- The thumb works a pipette's plunger through this part, and can also turn it to set the volume.
- Heights are from the top of the plunger's steel rod.
- Rod: 3 mm, knurled, its end chamfered 0.3 mm to 2.4 mm across, its top 4 mm cut to a 2.3 mm square. The joint is permanent.
- Coloured cap, snapped in by thumb at any angle: 23.5 mm across, seated at -0.4. Its 19.4 mm skirt reaches 1.8 mm below the seat, with two opposite barbs 0.4 mm proud, fullest 0.8 to 1.1 mm down. The cap is hollow to 2.2 mm above its seat.
- With the plunger fully down, the handle comes up to -9.
- Loads: 30 N down; 40 N·mm of twist in use, 0.3 N·m if forced; a sudden stop when the rod flies back.
- One million strokes, gloves, 70% ethanol.
- Width limit 28 mm. 50,000 a year.

Push and twist reach the rod by separate features. A 1.4 mm roof over the rod's end takes the push, at 30 / 4.5 mm² = 7 MPa. A square hole takes the twist, so the knurl needn't. Its strength at 0.3 N·m is still to be tested. Above and below, the hole is 0.08 mm tighter than the rod, and 4.7 mm of round grip resists being thrown off when the rod stops.

The hole needs 8.7 mm of depth, more than the rim's height. A central boss therefore reaches 5.2 mm below the rim and still stays above the handle.

The material is acetal, injection moulded. It is springy enough for the cap's groove to strip off a plain core: 0.4 / 9.73 is 4% of stretch. The groove runs all round, so the cap fits at any angle, and the barbs catch 0.37 mm deep.

Sixteen flutes, 0.45 mm deep, help gloved fingers turn the button. At the rim 40 N·mm takes 3.4 N.

CAD program (build123d, mm):

```python
"""Push button. Z = 0 is the underside of its boss, 8.7 mm below the top of the rod."""

from build123d import *

BASE = (Align.CENTER, Align.CENTER, Align.MIN)
PITCH = 0.8
TURNS = 20
STROKE = TURNS * PITCH
BLOW_OUT = 5
ROD_D, ROD_L = 3, 107.5
PRESS = 0.08
SPIGOT_L = 10.5
SQUARE = 2.3
TANG_L = 4
BUTTON_D = 23.5
BUTTON_H = 8.3
BUTTON_FLUTES = 16
CAP_SKIRT = 19.4
BEAD = 0.4
PILOT_L = 1.2
SEAT_T = 1.2
HEAD_H = 7.8
HANDLE_Z = 163.5
BUTTON_Z = 283
SPIGOT_Z = HANDLE_Z - SPIGOT_L
SEAT_Z = SPIGOT_Z + PILOT_L + BLOW_OUT
HEAD_Z = SEAT_Z + SEAT_T + STROKE
ROD_Z = HEAD_Z + HEAD_H


def outline(*corners, plane=Plane.XZ):
    """A sketch through corners (u, v), or (u, v, radius) where it is rounded."""
    with BuildSketch(plane) as sketch:
        Polygon(*[c[:2] for c in corners], align=None)
        for u, v, radius in (c for c in corners if len(c) > 2):
            fillet(sketch.vertices().sort_by_distance((u, v, 0))[0], radius)
    return sketch.sketch


r, hole, seat, depth = BUTTON_D / 2, (ROD_D - PRESS) / 2, CAP_SKIRT / 2 + 0.03, ROD_Z + ROD_L - BUTTON_Z
with BuildPart() as button:
    revolve(outline((0, 0), (4.3, 0, 1), (5.9, 3.7, 5), (10, 5.2), (r, 5.2, 0.3), (r, BUTTON_H), (seat, BUTTON_H),
                    (seat, BUTTON_H - 0.4), (seat + BEAD, BUTTON_H - 0.8), (seat + BEAD, BUTTON_H - 1.3), (seat, BUTTON_H - 1.9),
                    (8.4, BUTTON_H - 1.9), (5, 5, 2), (4, 2.5), (3, 2.5), (2.9, depth + 1.4, 0.4), (0, depth + 1.4)))
    Cylinder(hole, depth - TANG_L, align=BASE, mode=Mode.SUBTRACT)
    with BuildSketch():  # the rod's square
        Circle(hole)
        Rectangle(SQUARE - PRESS, SQUARE - PRESS, mode=Mode.INTERSECT)
    extrude(amount=depth, mode=Mode.SUBTRACT)
    with PolarLocations(r + 0.25, BUTTON_FLUTES, 4):
        Cylinder(0.7, BUTTON_H, align=BASE, mode=Mode.SUBTRACT)

result = button.part
```
